Each server card needs a small blank label inside, which the factory prints with a code before sticking it on.

- It goes on the flat steel lid of the cable port. Measured from the bracket's outer face, the free area runs from 5 to 25 mm and is 19 mm wide.
- Behind that area the lid has a cut-out that must stay uncovered.
- The lid is smooth stainless steel. Air around it reaches 55 °C and moves at 1 m/s or more.
- The label must not lift at its corners, and must take thermal print.
- 100,000 a year, applied by hand.

Polyester film (PET) with an adhesive back keeps its size at 55 °C and holds print better than paper. It is cut on a steel-rule die.

The label measures 9 x 5 mm, room enough for a small square code and a few characters. It fits well within the 19 x 20 mm free area. A label set by hand can easily stray by 1 mm, so a place only 0.6 mm from the cut-out would let it cover the edge. It therefore goes midway along the free area: the label's middle lies 15 mm from the bracket's outer face, with 7.5 mm free at each end.

At 0.1 mm it lies flat and gives the moving air little edge to catch. The corners are rounded by 0.6 mm, since a sharp corner is the first place to lift.

CAD program (CadQuery, mm):

```python
"""Cage label."""

import cadquery as cq

LABEL_T, FLAT_R = 0.1, 0.6
CAGE_LABEL = (9, 5)


def make_flat(width, length, thickness):
    return (
        cq.Workplane("XY")
        .rect(width, length)
        .extrude(thickness)
        .edges("|Z")
        .fillet(FLAT_R)
    )


result = make_flat(*CAGE_LABEL, LABEL_T)
```
